Technicians reach a motor and its belt through a window in the back of a robot's elbow casting, and this removable part closes it against dust. Measured from the elbow axis, the seat is 81 mm wide and has three flat faces, whose corners lie 20 mm behind and 50 mm above, 58 behind and 28 above, 58 behind and 68 below, and 44 behind and 82 below; the window is 72 mm wide, and M3 threads stand 7 mm in from the outer end of each sloping face, 35 mm to each side of the middle. It carries no load, but a stop on the arm sweeps past 42 mm from the middle plane; 300 a year.

Three flat faces meeting at 60° and 45° suit one bent sheet. I use 1.5 mm 5052-H32, which takes the 2 mm inside bend radius, then tumble and paint it. The casting's two corners under the bends are drawn sharp: they would reach 0.31 and 0.16 mm into the sheet, hold the middle face off and leave a gap for dust. A tighter bend would only lessen that, so I ask the casting's designer to round both corners to a 2.5 mm radius as the seat is milled, and the cover is drawn to suit: that clears the bends and leaves less than 0.1 mm under them, where a bevel would open a channel to the window.

The sheet is 80 mm wide. That laps the 72 mm window by 4 mm on each side and stays 2 mm clear of the passing stop. Its free edges end 2 mm short of the seat's ends, so they do not overhang the casting.

The four screws sit on the two sloping leaves and, once those corners are rounded, draw the middle face against its seat, which needs no screws of its own. The holes are 3.8 mm for M3 screws: 0.4 mm either way absorbs the scatter of two bends.

The part in build123d (millimetres):

```python
"""Elbow cover."""

from collections import namedtuple
from build123d import *

Thread = namedtuple("Thread", "pitch core clear sink head key")
METRIC = {3: Thread(0.5, 2.5, 3.4, 6, 5.5, 2.5), 4: Thread(0.7, 3.3, 4.5, 8, 7, 3), 5: Thread(0.8, 4.2, 5.5, 9.5, 8.5, 4), 6: Thread(1, 5, 6.6, 11, 10, 5), 8: Thread(1, 7, 9, 14, 13, 6)}  # M8 has the fine pitch
BELLY_Z = -82
BACK = [(-20, 50), (-58, 28), (-58, -68), (-44, BELLY_Z)]  # the three faces under the elbow cover
BACK_COVER_W, BACK_COVER_T, BACK_COVER_R, BACK_COVER_SHORT, BACK_SCREW_Y, BACK_SCREW_IN = 80, 1.5, 2, 2, 35, 7  # the bends, 2 inside, need the casting's corners rounded to 2.5


def back_planes(lift=0):
    """Where the elbow cover's screws stand: near the free edge of its two sloping leaves."""
    planes = []
    for tip, root, way in ((BACK[0], BACK[1], 1), (BACK[3], BACK[2], -1)):
        tip, root = Vector(tip[0], 0, tip[1]), Vector(root[0], 0, root[1])
        down = (root - tip).normalized()
        out = Vector(down.Z, 0, -down.X) * way
        planes += [Plane(tip + down * BACK_SCREW_IN + out * lift + Vector(0, y, 0), x_dir=(0, 1, 0), z_dir=out) for y in (BACK_SCREW_Y, -BACK_SCREW_Y)]
    return planes


def back_cover_line():
    """The inside of the elbow cover, with its free edges short of the casting's."""
    points = [Vector(*p) for p in BACK]
    return [points[0] + (points[1] - points[0]).normalized() * BACK_COVER_SHORT, points[1], points[2], points[3] + (points[2] - points[3]).normalized() * BACK_COVER_SHORT]


inside = back_cover_line()
ways = [(b - a).normalized() for a, b in zip(inside, inside[1:])]
normals = [Vector(w.Y, -w.X) for w in ways]
mitres = [normals[0], *[(a + b) / (1 + a.dot(b)) for a, b in zip(normals, normals[1:])], normals[-1]]
outside = [p + m * BACK_COVER_T for p, m in zip(inside, mitres)]
with BuildPart() as cover:
    with BuildSketch(Plane.XZ) as profile:
        Polygon(*inside, *outside[::-1], align=None)
        for bends, radius in ((inside[1:3], BACK_COVER_R), (outside[1:3], BACK_COVER_R + BACK_COVER_T)):
            fillet([v for v in profile.vertices() if any((Vector(v) - p).length < 1e-6 for p in bends)], radius)
    extrude(amount=BACK_COVER_W / 2, both=True)
    with Locations(*back_planes(BACK_COVER_T)):
        Hole(METRIC[3].clear / 2 + 0.2, 2 * BACK_COVER_T)

result = cover.part
```
